Two axes of a water monitor are turned by a worm and a toothed sector. Design the housing that carries the worm. The datum is the middle of the worm's axis.

- Worm: 29 mm over its teeth, on two 32 × 9 mm ball bearings with their inner faces 82 mm apart.
- Sector: 14 mm thick, tip radius 72.2 mm, its axis 82.7 mm to one side and square to the worm.
- Base: a flat face parallel to the sector, 22 mm from the worm's axis. Three M6 threads at −40, 0 and 40 and two 5 mm dowels at ±22 lie in a row 28 mm from the worm's axis, away from the sector.
- Each end is closed by a 44 mm square plate with four M4 screws, 36 mm apart.
- Teeth load: 2 kN along the worm, 0.7 kN away from the sector.
- Hard stop, on one of the two axes: two horns that turn with the sector strike the housing's sector-side face, 22 mm from the worm's axis and 45.5 mm to either side of the middle, with up to 3.1 kN.
- Home switch: 8 mm round and parallel to the sector's axis, 24 mm from the worm's axis toward the sector and 30 mm from the middle, toward one end on one axis and the other end on the other.
- The worm runs in grease, in spray water. Housings must be interchangeable.
- 240 a year.

At 240 a year a casting tool would not pay, so the housing is milled from 6061-T6 block and anodised.

The body is 44 × 44 × 100 mm. One bore of 31.98 mm runs right through it: both bearings sit in the same cut and are in line, and the 29 mm worm keeps 1.5 mm of grease round it. The wall is 6 mm round the bearings.

The sector enters through a slot 16 mm wide, 1 mm clear at each face, and 81 mm long. That leaves the ends solid round the bearings, where the end plates' screws bring in the 2 kN thrust. The sector-side face is cut back 2.5 mm between the ends, which clears the home switch by 0.5 mm. The ends keep their full 22 mm, because the stop's horns strike there.

A 10 mm flange reaches 35 mm back from the axis, with three 6.6 mm screw holes and two dowel holes. The dowels fix the centre distance. Their holes are reamed in a bushed jig, so any housing fits any base. Four M4 threads in each end take the plates, and a 6 mm hole opposite the mounting face takes a grease nipple.

The model, in FreeCAD:

```python
"""Worm housing. The worm lies along z in grease, the sector enters by a slot toward +x, and the mounting face is toward +y."""

import FreeCAD as App
import Part
from FreeCAD import Vector

PRESS = 0.02
BEARINGS = {"3204": (20, 47, 20.6), "3205": (25, 52, 20.6), "6204": (20, 47, 14), "6206": (30, 62, 16), "6207": (35, 72, 17), "6002": (15, 32, 9),
            "71817": (85, 110, 13)}
SEATS = {size: round(outside - PRESS, 2) for size, (_, outside, _) in BEARINGS.items()}  # N7 bores
DOWEL_D = 5
SECTOR_T = 14
BRACKET_W = 44
BRACKET_HALF = 50
BRACKET_CHEEK = 9
BRACKET_LIP = 19.5
BRACKET_SLOT = SECTOR_T + 2
END_SCREWS = 36
BRACKET_BACK, BRACKET_BASE, BRACKET_ROW, BRACKET_SCREWS, BRACKET_DOWELS = 35, 10, 28, (-40, 0, 40), (-22, 22)
R14, R14_PITCH = 13.16, 1.337  # ISO 7 R1/4
THREAD = {3: (0.5, 2.5), 4: (0.7, 3.3), 5: (0.8, 4.2), 6: (1, 5), 8: (1.25, 6.8), 10: (1.5, 8.5), 12: (1.75, 10.2), R14: (R14_PITCH, 11.8), 16: (2, 14)}  # pitch, tap drill
X, Y, Z = Vector(1, 0, 0), Vector(0, 1, 0), Vector(0, 0, 1)


def spin(*corners):
    """Revolves a half section of (radius, z) about z."""
    points = [Vector(r, 0, z) for r, z in corners]
    half_section = Part.Face(Part.makePolygon(points + points[:1]))
    return half_section.revolve(Vector(0, 0, 0), Z, 360)


def tapped(d, depth):
    """A blind tapped hole down from the origin, drilled three pitches deeper than its thread."""
    pitch, drill = THREAD[d]
    deep = depth + 3 * pitch
    return spin((0, 0), (d / 2, 0), (d / 2, -depth), (drill / 2, -depth), (drill / 2, -deep), (0, -deep - 0.3 * drill))


def block(x0, x1, y0, y1, z0, z1):
    return Part.makeBox(x1 - x0, y1 - y0, z1 - z0, Vector(x0, y0, z0))


NIPPLE = Vector(0, -BRACKET_W / 2, 0)
SLOT_HALF = BRACKET_HALF - BRACKET_CHEEK - BRACKET_SLOT / 2 - 0.5

half, gap = BRACKET_W / 2, BRACKET_HALF - BRACKET_CHEEK
housing = block(-half, half, -half, half, -BRACKET_HALF, BRACKET_HALF)
housing = housing.fuse(block(-BRACKET_BACK, 0, half - BRACKET_BASE, half, -BRACKET_HALF, BRACKET_HALF)).removeSplitter()
housing = housing.cut(block(BRACKET_LIP, half, -half, half, -gap, gap))
housing = housing.cut(Part.makeCylinder(SEATS["6002"] / 2, 2 * BRACKET_HALF, Vector(0, 0, -BRACKET_HALF), Z))

r = BRACKET_SLOT / 2
a, b = Vector(0, r, -SLOT_HALF), Vector(0, r, SLOT_HALF)
c, d = Vector(0, -r, SLOT_HALF), Vector(0, -r, -SLOT_HALF)
slot = Part.Wire([
    Part.LineSegment(a, b).toShape(),
    Part.Arc(b, Vector(0, 0, SLOT_HALF + r), c).toShape(),
    Part.LineSegment(c, d).toShape(),
    Part.Arc(d, Vector(0, 0, -SLOT_HALF - r), a).toShape(),
])
housing = housing.cut(Part.Face(slot).extrude(X * half))

for z, turn in ((-BRACKET_HALF, 180), (BRACKET_HALF, 0)):
    for x in (-END_SCREWS / 2, END_SCREWS / 2):
        for y in (-END_SCREWS / 2, END_SCREWS / 2):
            hole = tapped(4, BRACKET_CHEEK)
            hole.Placement = App.Placement(Vector(x, y, z), App.Rotation(X, turn))
            housing = housing.cut(hole)
for d, row in ((6.6, BRACKET_SCREWS), (DOWEL_D, BRACKET_DOWELS)):
    for z in row:
        housing = housing.cut(Part.makeCylinder(d / 2, half, Vector(-BRACKET_ROW, 0, z), Y))
housing = housing.cut(Part.makeCylinder(3, half / 2, NIPPLE, Y))

result = housing.removeSplitter()
Part.show(result)
```
